- Stand-off that carries one corner of a camera frame on the side wall of a mower's steel tub.
- Datum: outer face of the tub wall, which is 3 mm mild steel and can be drilled.
- The frame's foot is a 5 mm aluminium plate with a 9 mm hole for an M8 × 20 button-head screw. Its inner face must stand 26 mm out from the datum.
- A plastic cover hangs between wall and plate, and is cut away for at least 15 mm round the axis.
- The inside of the wall is out of reach once the electrics are in. The frame must come off from outside.
- Behind the two front bosses of the four, a 3 mm steel bulkhead is already welded in. Its edge stands against the inside of the wall, from the boss's axis to 3 mm ahead of it.
- Load: 100 N across the axis, which is a quarter of a 10 kg frame at three times its weight, plus its share on a 35° side slope.
- Rain and wet grass.
- 800 a year.

With no access from inside, the thread has to belong to the wall. I turn a round boss from S235 bar and weld it on.

Its body is 20 mm in diameter and 26 mm long, which puts the plate where it belongs. A 14 mm spigot, 3 mm long, drops into a hole in the wall and ends flush inside. It places the boss for welding without a jig.

The M8 thread is tapped after welding, so heat and spatter can't spoil it. If it ran right through all 29 mm, the tap would strike the bulkhead's edge in the front bosses. So the thread stops 20 mm from the outer end, and a 6.8 mm hole through the last 9 mm leaves room for the tap's lead. The screw uses 5 mm in the plate and has 15 mm in the boss, nearly two diameters.

The load acts in the middle of the plate, 28.5 mm out: 100 × 28.5 = 2.9 N·m, or about 4 MPa in the drilled section. The diameter is there for the seat under the plate and for the weld, not for strength. Powder coat protects it along with the chassis.

The model, in FreeCAD:

```python
"""Foot boss, turned about z.

z counts from the mower's middle plane: the wall's outer face, the datum, lies at z = 200, and the plate's seat at z = 226.
"""

import math
import FreeCAD as App
import Part
from FreeCAD import Vector

TUB_T = 3
TUB_HALF = 200
TUB_IN = TUB_HALF - TUB_T
BAR = 20
POST_Y = 216
BOSS_D = 20


def chamfered(corners):
    """The corners (r, z) of a turned outline; a third number breaks that corner."""
    points = []
    for before, corner, after in zip(corners[-1:] + corners, corners, corners[1:] + corners[:1]):
        if len(corner) == 2:
            points.append(corner)
            continue
        for other in (before, after):
            t = corner[2] / math.dist(corner[:2], other[:2])
            points.append(tuple(round(corner[i] + (other[i] - corner[i]) * t, 3) for i in (0, 1)))
    return points


def half_section(corners):
    points = [Vector(r, 0, z) for r, z in chamfered(corners)]
    return Part.Face(Part.makePolygon(points + points[:1]))


BOSS_SPIGOT = 14
BOSS_THREAD, BOSS_DRILL = 20, 6.8  # M8 from the outer end; the plain hole behind it keeps the tap off the bulkhead's edge
BOSS_OUTSIDE = [(BOSS_SPIGOT / 2, TUB_IN, 0.5), (BOSS_SPIGOT / 2, TUB_HALF), (BOSS_D / 2, TUB_HALF), (BOSS_D / 2, POST_Y + BAR / 2, 0.5)]

THREAD_END = POST_Y + BAR / 2 - BOSS_THREAD
BOSS_INSIDE = [(BOSS_DRILL / 2, TUB_IN), (BOSS_DRILL / 2, THREAD_END), (8 / 2, THREAD_END), (8 / 2, POST_Y + BAR / 2)]

boss = half_section(BOSS_OUTSIDE + BOSS_INSIDE[::-1]).revolve(Vector(0, 0, 0), Vector(0, 0, 1), 360)

result = boss
Part.show(result)
```
